This plate is the foot of a welded pedestal that carries a welding robot in a hire fleet.

Measured from the plate's centre:
- Four M20 floor anchors stand on a 520 mm square.
- A steel pipe, 270 mm outside and 258 mm inside, is welded upright on the centre.
- Four upright ribs, 12 mm thick, are welded to pipe and plate. They point to the middles of the four sides and end 280 mm from the centre.
- The pipe must be able to breathe and drain.
- An emergency stop tips the pedestal with up to 3.5 kN m in any direction. The plate must stay stiff, since any dishing tilts the whole robot.
- Workshop floor, paint, rough handling by forklift.
- 1,500 a year.

The plate has to spread a tipping moment to four corner anchors without dishing. I make it 600 mm square, which leaves 20 mm beyond the ribs for their end welds and 40 mm from each anchor's centre to the edge.

Tipped over a corner, one anchor pulls 3,500 / 0.735 = 4.8 kN, 233 mm outside the pipe. Across the 578 mm wide corner, 20 mm plate sees 4,800 × 233 / (578 × 20² / 6) = 29 MPa. S235 takes that easily, so stiffness sets the thickness: 10 mm would bend eight times as far.

Mild steel welds well, and a laser cuts the outline and every hole in one go. The anchor holes are 22 mm, for M20 with some room for badly drilled floors. An 80 mm hole in the middle vents and drains the pipe. Corners are rounded to 10 mm, and the upper rim has a 0.5 mm chamfer, which holds paint better than a sharp edge.

The part in build123d (millimetres):

```python
"""Floor plate."""

from build123d import *

FLOOR_PLATE = 600
PLATE_T = 20
ANCHOR_PITCH, ANCHOR_D = 520, 22
FLOOR_PLATE_R = 10
PLATE_CHAMFER = 0.5

with BuildPart() as plate:
    with BuildSketch():
        RectangleRounded(FLOOR_PLATE, FLOOR_PLATE, FLOOR_PLATE_R)
        with GridLocations(ANCHOR_PITCH, ANCHOR_PITCH, 2, 2):
            Circle(ANCHOR_D / 2, mode=Mode.SUBTRACT)
        Circle(40, mode=Mode.SUBTRACT)  # vents the column
    extrude(amount=PLATE_T)
    chamfer(plate.faces().sort_by(Axis.Z)[-1].outer_wire().edges(), PLATE_CHAMFER)

result = plate.part
```
